A hand lever turns a butterfly valve's disc through this stem, by 90° and with up to 68 N m, while line pressure puts 5.5 kN across it 46 mm from the disc's centre. Measured from that centre, it fits a disc socket (14 mm across flats on 18 mm from 24 to 42 mm, then round), a 20 mm bushing from 68.5 to 88.5, a 23 mm seal land at 104 for a 2.5 mm O-ring, a fixed 6 mm pin crossing 10 mm off its axis at 117, an 18 mm bushing from 136.5 to 148.5, and a lever with the same flat socket from 159 to 187.5, held down by an M6 screw. The pin must keep it in against 13.8 bar; it works outdoors, and 3,000 are made yearly.

Bending decides the material. Taken to the middle of the lower bushing, 5.5 kN × 32.5 mm = 180 N m, which is 230 MPa on the 19.95 mm journal and 243 with the torque. Soft 316 yields at 205, so I use strain-hardened bar with 515 MPa and never anneal it.

All diameters are turned in one chucking, to keep journal, collar and ends in line. The 22.7 mm collar carries the O-ring in a groove 3.3 mm wide and 19 mm at its floor.

Above that, a 6.4 mm wide groove takes the pin. It is milled only over the 90° travel plus 5° at each end, so most of the collar's section stays.

Both ends have flats 13.9 mm apart, cut in the same direction, so lever and disc can't be a quarter turn out. The upper flats stop at 159 mm and leave a ledge that the lever sits on. The stem's top is 0.5 mm below the lever's, so the screw clamps the lever.

The model, in CadQuery:

```python
"""Upper stem. Along z, at its height above the disc's centre"""

import cadquery as cq

LAND_D = 23
UPPER_PIN_Y = 117
SPIGOT_Y = 42
JOURNAL, PLAY, DRIVE_D, FLATS, FLATS_PLAY, RUNOUT_R = 20, 0.05, 18, 14, 0.1, 4
STEM_START, STEM_TOP, SHOULDER_Y, JOURNAL_Y, CONE_L, TIP_LEAD = 25, 187, 159, 59.5, 3, 1.5
COLLAR_D, COLLAR_Y, COLLAR_TOP = 22.7, 98, 123
PIN_GROOVE_D, PIN_GROOVE_W, OVERTRAVEL = 13, 6.4, 5  # the upper groove runs only as far round as the stem turns
SCREW_D = 6
SCREW_HOLE_L = 16
GLAND_W = 3.3
GLAND_H = 2
UPPER_SEAL_Y = 104
UPPER_GLAND_D = LAND_D - 2 * GLAND_H
TRAVEL = 90


def groove(at, width, floor_d, d):
    """The corners (radius, height) of a groove in a shaft."""
    return [(d / 2, at - width / 2), (floor_d / 2, at - width / 2), (floor_d / 2, at + width / 2), (d / 2, at + width / 2)]


end, journal = (DRIVE_D - PLAY) / 2, (JOURNAL - PLAY) / 2
stem = (
    cq.Workplane("XZ")
    .polyline([
        (0, STEM_START), (end - TIP_LEAD / 2, STEM_START), (end, STEM_START + TIP_LEAD), (end, JOURNAL_Y - CONE_L),
        (journal, JOURNAL_Y), (journal, COLLAR_Y - CONE_L), (COLLAR_D / 2, COLLAR_Y),
        *groove(UPPER_SEAL_Y, GLAND_W, UPPER_GLAND_D, COLLAR_D), (COLLAR_D / 2, COLLAR_TOP), (end, COLLAR_TOP),
        (end, STEM_TOP - TIP_LEAD), (end - TIP_LEAD / 2, STEM_TOP), (0, STEM_TOP),
    ])
    .close()
    .revolve(360, (0, 0, 0), (0, 1, 0))
)

flat_y = (FLATS - FLATS_PLAY) / 2
upper_flat = (
    cq.Workplane("XY")
    .box(2 * DRIVE_D, DRIVE_D, STEM_TOP, centered=(True, False, False))
    .translate((0, flat_y, SHOULDER_Y))
)
lower_flat = (
    cq.Workplane("XY")
    .box(2 * DRIVE_D, DRIVE_D, SPIGOT_Y, centered=(True, False, False))
    .edges("|X")
    .fillet(RUNOUT_R)
    .translate((0, flat_y, RUNOUT_R))
)
for flat in (upper_flat, lower_flat):
    stem = stem.cut(flat).cut(flat.mirror("XZ"))

# the pin stands at -x when shut, and at +y when open
flanks = [cq.Location((0, 0, 0), (0, 0, 1), a) * cq.Location((PIN_GROOVE_D / 2, run, 0)) for a, run in (
    (180 + OVERTRAVEL, 0), (180 + OVERTRAVEL, COLLAR_D), (180 - TRAVEL - OVERTRAVEL, -COLLAR_D), (180 - TRAVEL - OVERTRAVEL, 0))]
pin_plane = cq.Workplane("XY", origin=(0, 0, UPPER_PIN_Y))
land = (
    pin_plane
    .polyline([corner.toTuple()[0][:2] for corner in flanks])
    .close()
    .extrude(PIN_GROOVE_W, both=True)
)
pin_groove = (
    pin_plane
    .circle(COLLAR_D)
    .circle(PIN_GROOVE_D / 2)
    .extrude(PIN_GROOVE_W / 2, both=True)
    .cut(land)
)
stem = stem.cut(pin_groove)

result = (
    stem.faces(">Z")
    .workplane(origin=(0, 0, STEM_TOP))
    .hole(SCREW_D, SCREW_HOLE_L)
)
```
